Power and signal cables run up an open channel in a robot's cast arm. They enter and leave it in 42 mm corrugated conduit. The channel needs a cover against chips and knocks. Heights are from the shoulder axis, x from the arm's middle.

- Seat: flat, from height 131.5 to 444.5, sunk 2 mm below the arm's outer face. The arm is about 100 mm wide at the lower end and 94 at the upper.
- The channel is about 66 mm wide at the seat.
- M4 threads at x = ±40, height 150, and x = ±39, height 430.
- The conduit swings out through the plane of the cover below height 160 and above 410, and must not chafe there.
- Nothing should stand proud of the arm but screw heads.
- Exposed metal near power cables must be earthed.
- 300 a year, indoors, in coolant splash.

The sunk seat asks for a 2 mm plate, which then lies flush. I cut it from DC01 by laser and leave it flat; four screws on the solid edges of the channel hold it without folds.

It is 312 mm long, 96 mm wide at the lower end and 92 at the upper, so its edge stays roughly 1 to 2 mm inside the arm's. At each end a notch lets the conduit out. The notches reach to heights 162 and 406 and open to 56 mm at the edge. Their inner corners have a 20 mm radius, close to the conduit's own, so no sharp corner meets the corrugations as the loop moves. That rounds only the outline: the sheet's 2 mm edge, left square by the laser, would chafe the conduit where the loop swings against it. So the edge is rounded to 0.5 mm on both faces before painting, right round the cover, as the notches run smoothly into the rest of its outline.

The 4.5 mm holes take M4 screws. The sheet is painted but left bare under the heads, where serrated washers bite and earth it through the arm.

The part in FreeCAD (millimetres):

```python
"""Arm cover. It lies flat with its inner face on z = 0; y is the height from the shoulder axis."""

import math
import FreeCAD as App
import Part
from FreeCAD import Vector


def corners(points):
    """For each point (x, y, radius): where its rounding starts, its middle and its end."""
    at = [Vector(x, y, 0) for x, y, r in points]
    for k, (x, y, r) in enumerate(points):
        back, on = (at[k - 1] - at[k]).normalize(), (at[(k + 1) % len(at)] - at[k]).normalize()
        half = back.getAngle(on) / 2
        leg = r / math.tan(half)
        yield at[k] + back * leg, at[k] + (back + on).normalize() * (r * (1 / math.sin(half) - 1)), at[k] + on * leg


def outline(points):
    """A face on z = 0: a polygon whose corners are rounded."""
    rounds, edges = list(corners(points)), []
    for here, after in zip(rounds, rounds[1:] + rounds[:1]):
        edges.append(Part.Arc(*here).toShape())
        edges.append(Part.LineSegment(here[-1], after[0]).toShape())
    return Part.Face(Part.Wire(edges))


CLEARANCE = {4: 4.5}

ARM_COVER, ARM_COVER_HALF, ARM_COVER_Z, ARM_NOTCHES = 2, (48, 46), (132, 444), (162, 406)
ARM_COVER_SCREWS = [(-40, 150), (40, 150), (-39, 430), (39, 430)]

(low, high), (low_notch, high_notch), half = ARM_COVER_Z, ARM_NOTCHES, ARM_COVER_HALF
side = [(21, low_notch, 20), (28, low, 1), (half[0], low, 4), (half[1], high, 4), (28, high, 1), (21, high_notch, 20)]
cover = outline(side + [(-x, z, r) for x, z, r in reversed(side)]).extrude(Vector(0, 0, ARM_COVER))
rims = [e for e in cover.Edges if abs(e.CenterOfMass.z - ARM_COVER / 2) > ARM_COVER / 4]
cover = cover.makeFillet(0.5, rims)  # a square edge would chafe the conduit in the notches
holes = [Part.makeCylinder(CLEARANCE[4] / 2, ARM_COVER + 2, Vector(x, y, -1)) for x, y in ARM_COVER_SCREWS]
cover = cover.cut(holes)

result = cover
Part.show(result)
```
